At the ends of a transformer core, one side of each outer coil hangs beyond the yoke. A support is needed there for the insulating block that holds the coil endways.

Datum: midway between the two clamp plates, on the line through their notches.
- Clamp plates: 5 mm thick, outer faces at ±62.5 mm. Each has a notch 28.5 mm wide and 5 mm deep in its edge.
- The block is 25 mm wide and 126 mm long, with felt under it. Its seat must be flush with the clamps' edges.
- The yoke's end is 16.5 mm from the notch line on one side. On the other side the case wall is 62 mm away.
- Load: 45 N of coil weight and a short-circuit push of 1 kN, along the block and into the notches.
- It must not creep out lengthways under vibration, and there is no room for a spanner.
- 4,000 a year.

With no spanner room, the shape itself has to hold the part. It is a flat bar of 5 mm S235, as thick as the notches are deep, so its face comes flush. The 28 mm width leaves 0.5 mm in the notches and 2.5 mm to the yoke's end.

At each end, just outside the clamps, an ear sticks out 8 mm to the free side. The ears are wider than the notch, so the bar can't slide lengthways; they leave 0.5 mm of play at each clamp. Once in its notches, it is trapped by the block that bears on it. Over the ears it is 142 mm long.

Taken as a beam of 120 mm with an even load, 1,045 N gives 1,045 x 120/8 = 15.7 Nm. The section has 28 x 25/6 = 117 mm3, so 134 MPa against 235 MPa. Laser cutting makes the outline in one pass; tumbling and paint finish it.

The part in OpenSCAD (millimetres):

```openscad
// Block bridge. Lies in the notches of two clamps and carries a coil block beyond the yoke's end; its ears keep it there.

$fn = 96;

clamp_t = 5;
stack = 115;
clamp_grip = stack + 2 * clamp_t;
bridge_w = 28;
bridge_ear = 8;
bridge_play = 0.5;
bridge_span = clamp_grip + 2 * bridge_play;

module bridge() {
    length = bridge_span + 2 * bridge_ear;

    linear_extrude(clamp_t)
        union() {
            translate([-bridge_w / 2, -length / 2])
                square([bridge_w, length]);
            for (y = [-length / 2, bridge_span / 2])
                translate([-bridge_w / 2, y])
                    square([bridge_w + bridge_ear, bridge_ear]);
        }
}

bridge();
```
